This is the digging edge of a classroom excavator's bucket. It closes the lower part of the back and ends in teeth that loosen rice or sand.

Measure down the lip from the point where it leaves the round back.

- Side walls: 3 mm thick, 45 mm apart inside, slots 4.9 × 2.9 mm centred at 9 mm, in line with the lip.
- The side walls end at 20.5 mm. Only the teeth may project past them, by no more than 5 mm.
- Above, the next strip of the back comes down to 3.0 mm before the zero point, on the inside. Close up to it within 0.5 mm without touching.
- Load: 10 N on the teeth, directed up along the lip.
- Children handle it, so no needle points.
- Fitted without glue. Quantity: 20,000 a year.

The load runs along the sheet, which is the strong way for a flat lip. Laser-cut 3 mm plywood is enough: each of the two 5 mm tenons takes 5 N, or 0.3 MPa in shear.

The body fills the 45 mm between the walls and runs from 2.8 mm above the zero point, where it nearly closes against the strip above, down to 20.5 mm, level with the ends of the walls. Beyond that stand ten teeth, 3.5 mm high, at a pitch of 4.5 mm, so they fill the width exactly and only they project.

Each tooth ends in a flat 0.8 mm wide instead of a point. That is kinder to fingers, and the wood is less likely to break away. The tenons sit at 9 mm, have 0.5 mm chamfers and press into slots 0.1 mm smaller both ways.

CAD program (CadQuery, mm):

```python
"""Bucket lip."""

import cadquery as cq

SHEET = 3  # as each batch measures: the tenons' length follows it, and so does the width of the slots in the side walls
TENON_LEAD_IN = 0.5
NARROW_TENON = 5
BUCKET_GAP = 45
LIP_HEEL = 2.8
LIP_TENON_AT = 9
LIP_L = 24
TEETH = 10
TOOTH_H = 3.5
TOOTH_LAND = 0.8

pitch, root = BUCKET_GAP / TEETH, LIP_L - TOOTH_H

outline = [(-LIP_HEEL, BUCKET_GAP / 2), (-LIP_HEEL, -BUCKET_GAP / 2)]
for i in range(TEETH):
    y = (i - (TEETH - 1) / 2) * pitch
    outline += [(root, y - pitch / 2), (LIP_L, y - TOOTH_LAND / 2), (LIP_L, y + TOOTH_LAND / 2)]
outline.append((root, BUCKET_GAP / 2))

tenons = (
    cq.Workplane("XY")
    .center(LIP_TENON_AT, 0)
    .rect(NARROW_TENON, BUCKET_GAP + 2 * SHEET)
    .extrude(SHEET)
    .edges("|Z")
    .chamfer(TENON_LEAD_IN)
)

lip = cq.Workplane("XY").polyline(outline).close().extrude(SHEET).union(tenons)

result = lip
```
